The nose frame of an underwater vehicle is two level bars between two upright members, one at each side. This is the upright.

Heights are from its lower end. A 60 mm square stub from the main frame meets its aft face from 0 to 60 mm, and nothing else holds it. The two nose bars, also 60 mm square, meet its inner face with their middles at 130 and 430. A side panel lies on its outer face, with M8 screws at 225 and 335. Pilots do push against things with the nose, so allow for half the vehicle's 8.5 kN, aimed aft at the upper bar. Sea water at up to 3,000 m. 40 a year, and port and starboard should be the same part.

I match the bars and the stub with 60 mm square box tube, so all the joints are flush. It is 460 mm long and ends level with the top of the upper bar.

The push makes it a cantilever above the stub. The weakest section is just above the stub, where 4.25 kN × 370 mm is 1.57 kN m. With 8 mm walls the section has 25,200 mm³, so the stress is 62 MPa. Welded 6061-T6 yields at about 105.

There is one 11 mm flood hole, 70 mm below the top. A second, 70 mm up from the lower end, would begin 4.5 mm above the stub, and an 8 mm fillet along the stub's top would run 3.5 mm into it. It would also go through the fore and aft faces, which carry the bending, and raise the stress to 72 MPa. The tube's lower end is open and drains it.

The panel's M8 holes lie in the side walls at mid-depth, where bending from the push is nil. They are tapped through both walls, so either side can face out. The tube is sawn square, drilled in a jig, welded in, and painted with the frame. It floods, so pressure does nothing to it.

The model, in build123d:

```python
"""Nose upright. x runs up it from its lower end, y lies athwart and z points forward."""

import math
from build123d import *

FRAME_Y = 825  # outer faces of beams, posts and floats
BEAM, FLAT_BEAM, BAR, TUBE_WALL, TUBE_R = 80, 50, 60, 8, 4
THICK_WALLS = {"deck beam": 15, "spine": 12}  # the bow overhangs the braces on these
FLOOD_HOLE = 11
POST_Y = FRAME_Y - BEAM / 2
DECK_X = (460, 3345)
DECK_Z = 45  # middle of the cross beams
DECK_TOP = DECK_Z + BEAM / 2
DECK_PLATE_T = 10
FLOOR = DECK_TOP + DECK_PLATE_T
MID_X = 1955
TUNNEL_X = (1120, 2790)
COLUMN_X = (1700, 2210)  # under the lift beams
ALL_COLUMN_X = (*COLUMN_X, TUNNEL_X[1])  # a third pair stands under the aft bulkhead
CROSS_X = (900, 1300, *ALL_COLUMN_X, DECK_X[1] - BEAM / 2)
NOTCH_Y = 220  # half the gap in the front of the deck
UPPER_Z = 910  # middle of the upper frame
UPPER_UNDER = UPPER_Z - FLAT_BEAM / 2
SPINE_Y, SPINE_X = 240, (740, 3170)
CORNER_X = 1480  # where the diagonal leaves the outer beam
FRONT_RAKE, AFT_RAKE = -19.5, 12.5
SEAM_Z = 1385  # top of the front posts, underside of the bow floats
TAIL_Z = 1500
POSTS = {  # foot's x, rake, top's z, heights of the panel screws
    "front": (716, FRONT_RAKE, SEAM_Z, (145, 337, 640, 942, 1096, 1274)),
    "middle": (1814, AFT_RAKE, UPPER_UNDER, (248, 688)),
    "stern": (3062, AFT_RAKE, TAIL_Z, (160, 267, 1118, 1235, 1440)),
}
NOSE_X, NOSE_Z = 55, (1455, 1755)  # middles of the nose bars
NOSE_SCREW_Z = (1550, 1660)
TAIL_BAR_Z = (1545, 1845)
UP = (0, 0, 1)
AFT = (1, 0, 0)
STBD = (0, 1, 0)
ON_BASE = (Align.CENTER, Align.CENTER, Align.MIN)
ADD = Mode.ADD
CUT = Mode.SUBTRACT


def sin(degrees):
    return math.sin(math.radians(degrees))


def cos(degrees):
    return math.cos(math.radians(degrees))


def tan(degrees):
    return math.tan(math.radians(degrees))


def outline(corners):
    """A sketch through corners (u, v), or (u, v, radius) where they are rounded."""
    points, stops = [Vector(c[0], c[1]) for c in corners], []
    for k, corner in enumerate(corners):
        here = points[k]
        if len(corner) == 2:
            stops.append((here, None, here))
            continue
        back, on = (points[k - 1] - here).normalized(), (points[(k + 1) % len(points)] - here).normalized()
        half = back.get_angle(on) / 2
        run = corner[2] / tan(half)
        stops.append((here + back * run, here + (back + on).normalized() * (corner[2] / sin(half) - corner[2]), here + on * run))
    edges = []
    for (start, middle, end), following in zip(stops, stops[1:] + stops[:1]):
        if middle is not None:
            edges.append(Edge.make_three_point_arc(start, middle, end))
        if (following[0] - end).length > 1e-6:
            edges.append(Edge.make_line(end, following[0]))
    face = Face(Wire(edges))
    return face if face.normal_at().Z > 0 else -face


def oblong(u0, u1, v0, v1, radius=0):
    return [(u, v, radius) if radius else (u, v) for u, v in ((u0, v0), (u1, v0), (u1, v1), (u0, v1))]


def prism(corners, axis, start, end, mode=ADD):
    """Extrudes an outline along an axis. Its corners are (y, z) for "x", (x, z) for "y" and (x, y) for "z"."""
    plane, way = {"x": (Plane.YZ.offset(start), AFT), "y": (Plane.XZ.offset(-start), STBD), "z": (Plane.XY.offset(start), UP)}[axis]
    extrude(plane * outline(corners), amount=end - start, dir=way, mode=mode)


def rounds(points, way, d, length, mode=ADD):
    with Locations(*[Plane(p, z_dir=way).location for p in points]):
        Cylinder(d / 2, length, align=ON_BASE, mode=mode)


def holes(points, way, d, depth):
    rounds(points, way, d, depth, CUT)


def post_x(post, z):
    return POSTS[post][0] + (z - FLOOR) * tan(POSTS[post][1])


def along_post(post, z):
    return (z - FLOOR) / cos(POSTS[post][1])


INNER_Y = FRAME_Y - BEAM
DIAGONAL_RUN = FRAME_Y - SPINE_Y - BEAM / 2
OUTER_BEAM_X = CORNER_X + BEAM / 2 * tan(22.5)
BRACE_RAKE = math.degrees(math.atan2(POST_Y - SPINE_Y, UPPER_UNDER - FLOOR))
TUBES = {  # length on the axis, width, height, and (mitre, bevel) at its start and its end
    "deck beam": (DECK_X[1] - DECK_X[0], BEAM, BEAM, (0, 0), (0, 0)),
    "cross beam": (2 * INNER_Y, BEAM, BEAM, (0, 0), (0, 0)),
    "bow beam": (INNER_Y - NOTCH_Y, BEAM, BEAM, (0, 0), (0, 0)),
    "notch beam": (CROSS_X[0] - DECK_X[0] - 1.5 * BEAM, BEAM, BEAM, (0, 0), (0, 0)),
    "column": (UPPER_UNDER - DECK_TOP, BEAM, BEAM, (0, 0), (0, 0)),
    "brace": ((UPPER_UNDER - FLOOR) / cos(BRACE_RAKE), BEAM, FLAT_BEAM, (0, -BRACE_RAKE), (0, -BRACE_RAKE)),
    "spine": (SPINE_X[1] - SPINE_X[0], BEAM, FLAT_BEAM, (0, 0), (0, 0)),
    "spine tie": (2 * SPINE_Y - BEAM, BEAM, FLAT_BEAM, (0, 0), (0, 0)),
    "outrigger": (INNER_Y - SPINE_Y - BEAM / 2, BEAM, FLAT_BEAM, (0, 0), (0, 0)),
    "outer beam": (2 * (MID_X - OUTER_BEAM_X), BEAM, FLAT_BEAM, (22.5, 0), (-22.5, 0)),
    "diagonal": (DIAGONAL_RUN / cos(45) - BEAM / 2 * (1 + tan(22.5)), BEAM, FLAT_BEAM, (45, 0), (-22.5, 0)),
    **{f"{post} post": (along_post(post, top), BEAM, BEAM, (0, -rake), (0, -rake)) for post, (_, rake, top, _) in POSTS.items()},
    "nose stub": (post_x("front", SEAM_Z - BAR / 2) - BEAM / 2 / cos(FRONT_RAKE) - NOSE_X - BAR / 2, BAR, BAR, (0, 0), (0, FRONT_RAKE)),
    "nose upright": (NOSE_Z[1] + 1.5 * BAR - SEAM_Z, BAR, BAR, (0, 0), (0, 0)),
    "tail upright": (TAIL_BAR_Z[1] + BAR / 2 - TAIL_Z, BAR, BAR, (0, 0), (0, 0)),
    "band bar": (2 * (FRAME_Y - BAR), BAR, BAR, (0, 0), (0, 0)),
}


def tube_wall(name):
    return THICK_WALLS.get(name, TUBE_WALL)


def flood_holes(length):
    return (70, length - 70) if length > 300 else (length / 2,)


def box_tube(name, skip=0):
    """A free-flooding box tube along x from 0, with a flood hole near each end; skip leaves out so many from its start."""
    (length, width, height, start, end), wall = TUBES[name], tube_wall(name)
    prism(oblong(-width / 2, width / 2, -height / 2, height / 2, TUBE_R), "x", -width, length + width)
    prism(oblong(wall - width / 2, width / 2 - wall, wall - height / 2, height / 2 - wall), "x", -width, length + width, CUT)
    for x, (mitre, bevel), keep in ((0, start, Keep.TOP), (length, end, Keep.BOTTOM)):
        split(bisect_by=Plane((x, 0, 0), z_dir=(1, -tan(mitre), -tan(bevel))), keep=keep)
    holes([(x, 0, -height / 2) for x in flood_holes(length)[skip:]], UP, FLOOD_HOLE, height)


def wall_threads(places, width, d=8, z=0):
    """Tapped through both side walls, so that one piece serves either side."""
    holes([(x, -width / 2, z) for x in places], STBD, d, width)


with BuildPart() as bar:
    box_tube("nose upright", skip=1)  # a lower flood hole would run into the stub's weld
    wall_threads([z - SEAM_Z + BAR for z in NOSE_SCREW_Z], BAR)

result = bar.part
```
